Design the catch that holds a drone's electronics cover down on its foam gasket. Distances count outward from the drone's centre, heights from the deck.

- The cover has a tab, 22 mm wide and 1.5 mm thick, that ends at 133 mm. Its top lies at 6.5 mm when the foam is free, and must be held at about 4.9 mm.
- Beside the tab, the cover's rim reaches out to 126 mm and the foam to 127 mm.
- The deck is 3 mm thick, with two tapped M3 holes at 147 mm, 15.5 mm either side of the middle.
- Two screw heads, 5.7 mm across and 1.65 mm high, stand on the deck at 134 mm, 16 mm either side.
- The next screws are at 174 mm.
- The catch must release without any loose parts, outdoors, with one hex key.
- Make 200 a year.

Releasing without loose parts suggests a slide: the screws are loosened, not removed, and the keeper moves out by 7 mm. Its bar covers the last 6 mm of the tab, so that frees it.

The pocket under the bar is 4.95 mm high and 22.8 mm wide. At its mouth a ramp opens to 6.95 mm. The free tab, at 6.5 mm, enters under it, and pushing the keeper inward squeezes the foam. The bar is 9 mm wide and about 4 mm thick over the tab.

Slots of 3.6 mm width guide the two screws. Their heads sink into pockets with a 4 mm floor, so an M3 x 8 screw fills the deck's thread. A shallow relief, 2.05 mm high and open toward the centre, passes over the two screw heads on the deck.

With a ramp, pockets on both faces and 200 a year, I print it in PA12, which is tough and slides well. The outer middle is cut away, which leaves a U.

The model, in build123d:

```python
"""Dome keeper. Slides inward on two slots until its bar lies over a tab of the dome. x counts outward from the drone's centre, and z = 0 is the deck."""

from build123d import *

M3 = 3
M3_CLEAR = 3.4
BUTTON_HEAD_D, BUTTON_HEAD_RISE = 1.9, 0.55  # ISO 7380, in thread diameters
BLOCK_AT = (134, 174)
BLOCK_SCREW_Y = 16
DOME_WALL = 1.5
TAB_TO = 133
TAB_W = 22
TAB_PLAY = 0.4
GASKET_SQUEEZED = 3.4
KEEPER_FROM, KEEPER_L, KEEPER_W, KEEPER_H = 127, 26, 46, 9
KEEPER_BAR, KEEPER_WINDOW = 9, 19
KEEPER_RAMP_L, KEEPER_RAMP_H = 4.5, 2  # rides up on the tab and draws the dome onto its gasket
KEEPER_SCREW_X, KEEPER_SCREW_Y, KEEPER_SLIDE, KEEPER_FLOOR, KEEPER_POCKET = 147, 15.5, 7, 4, 7
SIDES = (1, -1)

end, rebate, seat = KEEPER_FROM + KEEPER_L, TAB_TO + TAB_PLAY, GASKET_SQUEEZED + DOME_WALL + 0.05  # the formed rim comes out a little thick
with BuildPart() as keeper:
    with BuildSketch():
        with Locations((KEEPER_FROM + KEEPER_L / 2, 0)):
            RectangleRounded(KEEPER_L, KEEPER_W, 2.5)
        with Locations((end + KEEPER_BAR, 0)):
            RectangleRounded(2 * KEEPER_L, KEEPER_WINDOW, 2, mode=Mode.SUBTRACT)
    extrude(amount=KEEPER_H)
    chamfer(keeper.faces().sort_by(Axis.Z)[-1].edges(), 0.6)
    with BuildSketch(Plane.XZ):  # rebate for the tab, with its ramp
        Polygon((KEEPER_FROM, 0), (rebate, 0), (rebate, seat), (KEEPER_FROM + KEEPER_RAMP_L, seat), (KEEPER_FROM, seat + KEEPER_RAMP_H), align=None)
    extrude(amount=TAB_W / 2 + TAB_PLAY, both=True, mode=Mode.SUBTRACT)
    with Locations((BLOCK_AT[0] + BUTTON_HEAD_D * M3 / 2 + 0.4, 0, 0)):  # relief for the two screw heads on the deck
        Box(TAB_W, 2 * BLOCK_SCREW_Y + BUTTON_HEAD_D * M3 + 1.2, BUTTON_HEAD_RISE * M3 + 0.4, align=(Align.MAX, Align.CENTER, Align.MIN), mode=Mode.SUBTRACT)
    slots = [(KEEPER_SCREW_X - KEEPER_SLIDE / 2, s * KEEPER_SCREW_Y) for s in SIDES]
    with BuildSketch(Plane.XY.offset(KEEPER_FLOOR)):
        with Locations(*slots):
            RectangleRounded(KEEPER_SLIDE + KEEPER_POCKET, KEEPER_POCKET, 1.5)
    extrude(amount=KEEPER_H, mode=Mode.SUBTRACT)
    with BuildSketch():
        with Locations(*slots):
            SlotCenterToCenter(KEEPER_SLIDE, M3_CLEAR + 0.2)
    extrude(amount=KEEPER_H, mode=Mode.SUBTRACT)

result = keeper.part
```
